Inside a small battery pack, a pouch cell of 20 x 25 x 8 mm and 7.5 g must not rattle on the flat floor beneath it while four motors shake the aircraft. Ribs stand 0.4 mm from the cell's ends and catch it in a fall; the lid leaves 0.95 mm in height for the fastening and for the cell's swelling together. Vent slots in the floor come within 2.7 mm of the pack's centre line on both sides and must stay open, and the yearly need is 100,000.

Foam tape with adhesive on both faces holds the cell without clamping its soft pouch. It is 0.3 mm thick, which leaves 0.65 mm, or 8 % of the cell's thickness, for swelling. Its width comes from the vents: 4 mm, laid on the centre line, stays 0.7 mm clear of the slots on each side. At 20 mm long it ends 2.5 mm short of the cell's ends, so it needs no exact placing. That gives 80 mm² of adhesive for a 7.5 g cell; the ribs take the shock of a fall, so the tape has to resist only vibration. It is die-cut from sheet, with 0.5 mm corners that don't lift easily.

The part in build123d (millimetres):

```python
"""Cell tape."""

from build123d import *

FOAM_CORNER = 0.5
TAPE_SIZE = (4, 20, 0.3)

with BuildPart() as tape:
    with BuildSketch():
        RectangleRounded(*TAPE_SIZE[:2], FOAM_CORNER)
    extrude(amount=TAPE_SIZE[2])

result = tape.part
```
